We need a pivot for the small plastic flag that shows whether a circuit breaker is open or closed. It stands on the outside of a steel wall 4 mm thick, in an 8 mm hole. Nothing may project on the wall's inner side, where the mechanism moves.

Measured outward from the wall's outer face, the flag's arm occupies 1 to 4 mm. Its bore is 8.2 mm. The flag swings 16° in about 30 ms at each operation. It must neither rub on the wall nor bind, as a stuck flag would give a false reading.

The load is only the flag's own weight and the jolt of switching. The flag goes on after the pivot is in the wall. Conditions are indoor and dry. Plan for 4,000 a year, one in each breaker.

With so little load, ease of cutting decides the material: free-cutting steel, turned from bar and zinc plated against rust.

The seat is 8.04 mm in diameter and is pressed into the wall. It is 4 mm long, like the wall is thick, so it ends flush inside. A 12 mm collar, 0.9 mm thick, stops the stud at the right depth. The same collar keeps the flag off the wall.

The flag runs on 7.95 mm, with 0.25 mm of play in its bore. A groove of 6 mm diameter, starting 4.1 mm from the wall, takes a clip that is pushed on after the flag. Between collar and clip the 3 mm arm has 0.2 mm of end play: enough to swing freely, too little to let it tilt far. The stud ends 6.4 mm from the wall, which leaves about 1.5 mm of steel beyond the groove to hold the clip.

CAD program (build123d, mm):

```python
"""Flag stud."""

import math
from build123d import *

TIGHT = 0.04
PLAY = 0.05  # comes off a running shaft
WALL_IN = 31
WALL_T = 4
WALL_OUT = WALL_IN + WALL_T
CONTACT_FLAG_X = -39
CLIPS = {3.2: (7, 0.6), 4: (9, 0.7), 6: (12, 0.7), 8: (16, 1), 9: (18.5, 1.1)}


def outline(*corners, r=0, mode=Mode.ADD):
    """A polygon; a corner's third number, or else r, is its radius."""
    runs, clockwise = [], sum(a[0] * b[1] - a[1] * b[0] for a, b in zip(corners, corners[1:] + corners[:1])) < 0
    corners = corners[::-1] if clockwise else corners
    for before, corner, after in zip(corners[-1:] + corners[:-1], corners, corners[1:] + corners[:1]):
        at, radius = Vector(corner[:2]), corner[2] if len(corner) > 2 else r
        back, on = ((Vector(p[:2]) - at).normalized() for p in (before, after))
        half = math.acos(max(-1, back.dot(on))) / 2
        crown = at + (back + on).normalized() * (radius / math.sin(half) - radius) if radius else at
        runs.append((at + back * (radius / math.tan(half)), crown, at + on * (radius / math.tan(half))))
    edges = []
    for run, following in zip(runs, runs[1:] + runs[:1]):
        if (run[0] - run[2]).length > 1e-6:
            edges.append(Edge.make_three_point_arc(*run))
        if (run[2] - following[0]).length > 1e-6:
            edges.append(Edge.make_line(run[2], following[0]))
    face = Face(Wire(edges))
    add(face if face.normal_at().Z > 0 else -face, mode=mode)


def turned(start, *steps, bore=0, lead=0.4):
    """A round piece along z from start; each step is a diameter and the z at which it ends."""
    points, z = [], start
    for d, end in steps:
        points += [(d / 2, z), (d / 2, end)]
        z = end
    (first, _), (last, _) = points[0], points[-1]
    if lead:
        points = [(first - lead, start), (first, start + lead), *points[1:-1], (last, z - lead), (last - lead, z)]
    with BuildPart() as part:
        with BuildSketch(Plane.XZ):
            outline((bore / 2, start), *points, (bore / 2, z))
        revolve(axis=Axis.Z)
    return part.part


def grooved(d, at, groove):
    """The steps of a shaft up to and through a clip's groove."""
    return (d, at), (groove, at + CLIPS[groove][1] + 0.05)


def pivot_stud(reach, start, *tail):
    return turned(start, *tail, (8 + TIGHT, 0), (12, 0.9), *grooved(8 - PLAY, reach - WALL_OUT + 0.1, 6), (8 - PLAY, reach - WALL_OUT + 2.4))


result = pivot_stud(-CONTACT_FLAG_X, -WALL_T)
```
